- Two of these form a 5 GHz dipole square to an upright receiver board, to catch the polarisation that the board's in-plane antenna misses.
- Both are soldered to the front face at the lower edge, 0.15 mm either side of the feed point. One then points forward and the other, turned round, points back under the board, which is 0.075 mm thick.
- A second board stands 1.5 mm behind, its lower edge at about the same height. The rearward half must pass below it, and above that board's own antenna, 3.7 mm under the edge there.
- Half a wave is 30 mm; a coil on the board can match a shorter dipole.
- Floor: 7.4 mm below the edge, of which leg sag takes 1.1 mm. The board leans 5°, which brings the forward tip nearer the floor. Contact in a landing must do no lasting harm. The drone weighs 1.8 g.
- 40 a year.

To stand square to the board and still solder flat on its face, the arm has to turn a corner. I fold it from one piece of spring-hard phosphor bronze foil, 0.035 mm thick: laser-cut, then bent 90° with a 0.1 mm inside radius.

The fold must not be level with the solder joint, or the rearward half would run into the board. So the foot goes 1.5 mm up the face and 1.15 mm below the edge, and the 0.9 mm wide arm leaves from that lower part. Its top edge starts 0.25 mm under the board. By the time it reaches the second board it has sloped further down and clears that too.

The arm reaches 9.8 mm and falls only 1 mm. With the 5° lean the forward tip stays 4.4 mm off the floor before the legs sag, and the rearward half passes 0.5 mm under the second board. A fall of 3.6 mm would leave the forward tip only about 1.8 mm. That is too little: the foil stands on edge and can't give upward, so a touch bends the foot at the board's edge. There 0.9 by 0.035 mm of hard bronze springs back only up to about 13 mN at the tip (700 MPa x 0.00018 mm³ / 9.9 mm), less than the drone's weight of 18 mN. A landing that sinks the legs by more than 4.4 mm can still bend the arm. Lacquer covers all but the foot.

The model, in CadQuery:

```python
"""Cross arm, as it points forward. Origin on the board's front face at its lower edge, 0.15 from the feed point: x away from that point, y up, z forward."""

import cadquery as cq

FLEX_R = 0.1
ARM_T = 0.035
DIPOLE_W = 0.9
DIPOLE_REACH = 9.8
DIPOLE_SAG = 0.4
FOOT_H = 1.5
TWIST_DROP = 0.7
CROSS_FALL = 1                  # small, as a touch on the floor can bend the foot for good


def cross_arm(thickness):
    """The foot, and the arm that stands square to it, for the other polarisation."""
    bottom = -TWIST_DROP - DIPOLE_W / 2
    foot = cq.Workplane("XY").moveTo(0, bottom).lineTo(DIPOLE_W, bottom).lineTo(DIPOLE_W, FOOT_H).lineTo(0, FOOT_H).close().extrude(thickness)

    centre = thickness + FLEX_R
    bend = (
        cq.Workplane("YZ", origin=(DIPOLE_W, -TWIST_DROP, 0))
        .moveTo(0, thickness / 2)
        .rect(DIPOLE_W, thickness)
        .revolve(90, (0, centre), (-1, centre))
    )

    line = [(0, 0), (DIPOLE_REACH / 2, -CROSS_FALL / 2 - DIPOLE_SAG), (DIPOLE_REACH, -CROSS_FALL)]
    outline = [(x, y - DIPOLE_W / 2) for x, y in line] + [(x, y + DIPOLE_W / 2) for x, y in reversed(line)]
    arm_plane = cq.Plane(origin=(DIPOLE_W + centre, -TWIST_DROP, centre), xDir=(0, 0, 1), normal=(-1, 0, 0))
    arm = cq.Workplane(arm_plane).polyline(outline).close().extrude(thickness)

    return foot.union(bend).union(arm)


result = cross_arm(ARM_T)
```
